The left side of a dredging auger needs its screw blade, for 40 machines a year. The blade is welded to a tube 57 in diameter and covers the length from 39 to 268 mm off the auger's middle, where a paddle takes over. With our direction of turning, a right-hand helix moves the silt inward. Screen and hood floor leave a radius of 115 free. At 50 rpm this side should be able to move 20 m³/h if full. Sand and stones rub on it all day. Our tumbler for breaking edges takes pieces up to 300 mm.

One full turn over the 229 mm gives the pitch. With a radius of 107, which leaves 8 mm to the hood, a turn sweeps 0.0077 m³, or 23 m³/h at 50 rpm.

I split the turn into two halves, 80 a year. Each rises 114.5, so the helical dies need half the stroke. Unrolled, the outer edge of a half is 355 long and the inner one 146; over 78 mm of width that makes a flat sector of about 153° with a 55 mm inner radius. It is laser-cut from 6.35 S355, pressed to pitch, and small enough to tumble. S355 is strong but, at about 160 HB, no wear steel, and as drawn nothing shields the blade from the sand. Before the auger is used, the outer 25 mm of the face that pushes the silt must get a 3 mm layer of hardfacing weld, laid once the blade is on the tube.

The inner edge has a radius of 29, 0.5 mm more than the tube's nominal one. A 57 tube may be 1% oversize, which makes its radius 28.8, and a half with only 0.1 mm to spare, at 28.6, would be 0.2 mm too tight to seat on it. The fillet welds bridge the gap of 0.2 to 0.8 mm. Each end stops 0.2° short for the weld between the halves.

The part in FreeCAD (millimetres):

```python
"""Left flight: one of its two halves.

Z runs along the auger's axis toward its middle. z = 0 lies 268 from the middle for the outer half,
and 153.5 for the inner half, which is turned by 180 degrees.
"""

from math import hypot, pi
import FreeCAD as App
import Part
from FreeCAD import Vector

T6 = 6.35
AUGER_R = 107
TUBE_D = 57
FLIGHT_PITCH = 229
FLIGHT_TURN = 180
FLIGHT_GAP = 0.2


def helix_band(hand, radii, low, high, start=0, turn=FLIGHT_TURN):
    """A screw surface's band between two heights, which are functions of the radius."""
    under = Part.BSplineCurve()
    under.interpolate([Vector(r, 0, low(r)) for r in radii])
    over = Part.BSplineCurve()
    over.interpolate([Vector(r, 0, high(r)) for r in radii])
    inner = Part.LineSegment(under.StartPoint, over.StartPoint)
    outer = Part.LineSegment(under.EndPoint, over.EndPoint)
    profile = Part.Wire([under.toShape(), outer.toShape(), over.toShape(), inner.toShape()])
    helix = Part.makeHelix(FLIGHT_PITCH, FLIGHT_PITCH * turn / 360, AUGER_R / 2, 0, hand < 0)
    band = Part.Wire(helix.Edges).makePipeShell([profile], True, True)
    band.rotate(Vector(0, 0, 0), Vector(0, 0, 1), hand * start)
    band.translate(Vector(0, 0, FLIGHT_PITCH * start / 360))
    return band


def flight_half(r):
    """Half the plate's thickness, measured along the axis."""
    return T6 / 2 * hypot(1, FLIGHT_PITCH / (2 * pi * r))


hand = 1

root = TUBE_D / 2 + 0.5  # goes on a tube that is 1% oversize

result = helix_band(hand, [root + (AUGER_R - root) * k / 6 for k in range(7)], lambda r: -flight_half(r), flight_half, FLIGHT_GAP, FLIGHT_TURN - 2 * FLIGHT_GAP)
Part.show(result)
```
